A tap-off plug must go onto its trunking one way round only. This piece does the coding, at the tip of the plug's hollow head. Heights are from the plug's casing-side face, z = 0.
- The head's top is at z = 22.5, with two holes 4.6 x 4.3 mm centred at x = ±10.4.
- The head's floor lies between z = 1.5 and 3.5, with holes of the same size centred at x = ±9.6.
- The trunking has two pockets 5.5 wide, 7 long and 6.5 deep, centred at x = ±10.
- Plugged the wrong way, the piece meets solid casing and takes a push of 100 N.
- It goes in from above by hand, without tools, and stays in for good.
- 20,000 a year, flame-retardant.

Two keys have to pass right through the head, code the plug and lock themselves in. I join them by a flat bar, 31 x 6 x 1.6 mm, that rests on the head's top. Glass-filled nylon keeps the keys stiff.

Each key is 3.5 x 4 mm and ends at z = -6, inside the 6.5 mm pocket, with a pointed end to find it. A barb 0.8 mm proud snaps under the floor, with 0.2 mm of play. To pass the lower hole the key bends inward 0.65 mm over 21.2 mm, a strain of 1.5 × 3.5 × 0.65 / 21.2² = 0.8%.

A wrong-way push tries to lift the piece out, and the barbs' flat tops take it on the floor's underside: 50 N on 0.65 x 4 mm is 19 MPa. The mould parts through the middle of the keys, so the barbs need no slide.

The part in CadQuery (millimetres):

```python
"""End bar. With the middle of its keys at y = 0."""

import cadquery as cq

BOX_W = 55
DRAFT = 0.5
TIP_TOP = 22.5
PLATE_Z = 1.5
BAR, BAR_Y = (31, 6, 1.6), 95.5
KEY_X, KEY_W, KEY_T, KEY_Z, BARB = 10, 3.5, 4, -6, 0.8  # keys for the trunking's two pockets; turned round, they keep the plug's contacts off the trunking's conductors
KEY_Y = BAR_Y - 0.5
PLAY = 0.2  # between the barbs and the underside of the head's floor

edge, back, middle, under = KEY_X + KEY_W / 2, KEY_X - KEY_W / 2, BAR_Y - KEY_Y, PLATE_Z - PLAY

# pointed both ways, with barbs under the head's floor
keys = (
    cq.Workplane("XZ")
    .polyline([
        (edge, TIP_TOP + 0.5), (back, TIP_TOP + 0.5), (back, KEY_Z + 2), (back + 0.8, KEY_Z), (edge - 0.8, KEY_Z), (edge, KEY_Z + 2),
        (edge, under - 4), (edge + BARB, under - 0.9), (edge + BARB, under), (edge, under),
    ])
    .close()
    .extrude(KEY_T / 2, taper=DRAFT)
    .mirror("YZ", union=True)
)
point = (
    cq.Workplane("YZ")
    .polyline([(-0.6, KEY_Z), (-KEY_T / 2 - 0.7, KEY_Z + 3), (-KEY_T, KEY_Z - 1), (-0.6, KEY_Z - 1)])
    .close()
    .extrude(BOX_W, both=True)
)
keys = keys.cut(point).mirror("XZ", union=True)

bar = cq.Workplane("XY", origin=(0, middle, TIP_TOP)).box(*BAR, centered=(True, True, False))

# notch in the bar's face
notch = (
    cq.Workplane("XY", origin=(0, middle - BAR[1] / 2, TIP_TOP + BAR[2] - 0.5))
    .box(6, 4, 0.5, centered=(True, True, False))
)

result = keys.union(bar).cut(notch)
```
